- Top member of the hub of a six-armed spraying drone. With a matching member 50 mm below, it takes the arms' bending.
- Datum: hub centre, nose toward -y, arms every 60° from +x.
- Each arm: four M3 clamp screws at radius 104 and 152, 24 mm either side of the arm's line; an M3 key screw on the line at 104; four upright tabs, 8 × 3 mm and 3 mm high, at 118.5 and 137.5, also 24 mm either side.
- M3 fixings needed for a deck at (±12, ±94) and a cover at (±41, -136) and (±41, 152). Aerial leads rise at (±116, 113).
- A hexagonal circuit board below, 104 mm across flats, must stay reachable.
- Room: 338 mm wide, 333 mm long; 155 mm from the centre at 20° from each side arm.
- Load: 2.1 kN inward at each arm, for seconds.
- Damp, vibration. 300 a year.

The plate works in its own plane, so a flat 3 mm sheet is enough. Six inward pushes of 2.1 kN put about the same force round the ring; with at least 60 mm of width left, 2,100 / (60 × 3) = 12 MPa, and in-plane bending of the ring adds less than that again. Phenolic laminate carries that, is light and doesn't corrode.

It is routed in one setting, so slots and holes keep their places. A 160 mm hatch opens the middle over the board, whose corners reach only 60 mm from the centre. The 24 tab slots have 0.15 mm of play, and the cutter runs out sideways at their ends, so each tab bears on its full width and not on a round corner.

Clamp and key screws pass 3.4 mm holes. Deck and cover get eight 4.2 mm holes for pressed-in nuts, because threads cut in 3 mm laminate would strip. The outline, 332 × 328 mm, follows the room with a waist beside each side arm.

The model, in build123d:

```python
"""Upper plate."""

import math
from build123d import *

ARMS = range(6)  # 0 is the arm toward +x; they count anticlockwise from above
ARM_STEP = 60
SIDES = (1, -1)
CLEAR = {3: 3.4, 4: 4.5, 5: 5.5}
PRESS_NUT_D = 4.2
HUB_R = 173
LOBE_HALF, HUB_NOTCH, ARM_FACE = 34, (150, 56), (-62, 42)
PLATE_T, PLATE_INSET = 3, 7
CLAMP_POST = 24
CLAMP_RS = (104, 152)
TAB_L, TAB_STEP, TAB_PLAY, RELIEF_D = 8, 19, 0.15, 2.4  # the webs' tabs and their slots
HATCH_D = 160  # wiring hatch of the upper plate
DECK_SCREWS = [(x, y) for x in (12, -12) for y in (94, -94)]
AERIALS = [(x, 113) for x in (116, -116)]
CANOPY_SCREWS = [(x, y) for x in (41, -41) for y in (-136, 152)]
Z = Vector(0, 0, 1)
CUT = Mode.SUBTRACT


def sin(a):
    return math.sin(math.radians(a))


def cos(a):
    return math.cos(math.radians(a))


def polar(angle, r, across=0):
    return (r * cos(angle) - across * sin(angle), r * sin(angle) + across * cos(angle))


def pierce(holes):
    for d, points in holes.items():
        with Locations(points):
            Hole(d / 2)


HUB_QUARTER = [(HUB_R, LOBE_HALF), HUB_NOTCH, *(polar(ARM_STEP, HUB_R, t) for t in ARM_FACE)]
HUB_HALF = HUB_QUARTER + [(-x, y) for x, y in reversed(HUB_QUARTER)]
HUB_CORNERS = [Vector(s * x, s * y) for s in SIDES for x, y in HUB_HALF]


def hub_outline(inset, z=0, radius=8):
    """The hub's plan: a flat at each arm, at nose and tail, and a waist beside each side arm."""
    corners = []
    for a, b, c in zip(HUB_CORNERS[-1:] + HUB_CORNERS, HUB_CORNERS, HUB_CORNERS[1:] + HUB_CORNERS):
        m, n = Z.cross(b - a).normalized(), Z.cross(c - b).normalized()
        corners.append(b + (m + n) * (inset / (1 + m.dot(n))))
    with BuildSketch(Plane.XY.offset(z)) as plan:
        Polygon(*corners, align=None)
        fillet(plan.vertices(), radius)
    return plan.sketch.face()


CLAMP_POINTS = [polar(ARM_STEP * k, r, s * CLAMP_POST) for k in ARMS for r in CLAMP_RS for s in SIDES]
STUB_KEYS = [polar(ARM_STEP * k, CLAMP_RS[0]) for k in ARMS]
UPPER_PLATE_HOLES = {CLEAR[3]: CLAMP_POINTS + STUB_KEYS, PRESS_NUT_D: DECK_SCREWS + CANOPY_SCREWS, CLEAR[5]: AERIALS}
HUB_WEBS = [Rot(0, 0, ARM_STEP * k) * Pos(sum(CLAMP_RS) / 2, s * CLAMP_POST) for k in ARMS for s in SIDES]
TAB_SLOTS = [web * Pos(s * TAB_STEP / 2, 0) for web in HUB_WEBS for s in SIDES]


def tab_slot():
    """The cutter runs out sideways at both ends, so that the tab bears on their whole width."""
    with BuildSketch() as slot:
        Rectangle(TAB_L - 1, PLATE_T + TAB_PLAY)
        with GridLocations(TAB_L + TAB_PLAY - RELIEF_D, 0, 2, 1):
            SlotCenterToCenter(PLATE_T + 2 * TAB_PLAY, RELIEF_D, rotation=90)
    return slot.sketch


def hub_plate():
    with BuildPart() as plate:
        extrude(hub_outline(PLATE_INSET), PLATE_T, Z)
        for place in TAB_SLOTS:
            extrude(place * tab_slot(), PLATE_T, Z, mode=CUT)
    return plate.part


with BuildPart() as plate:
    add(hub_plate())
    pierce({**UPPER_PLATE_HOLES, HATCH_D: [(0, 0)]})

result = plate.part
```
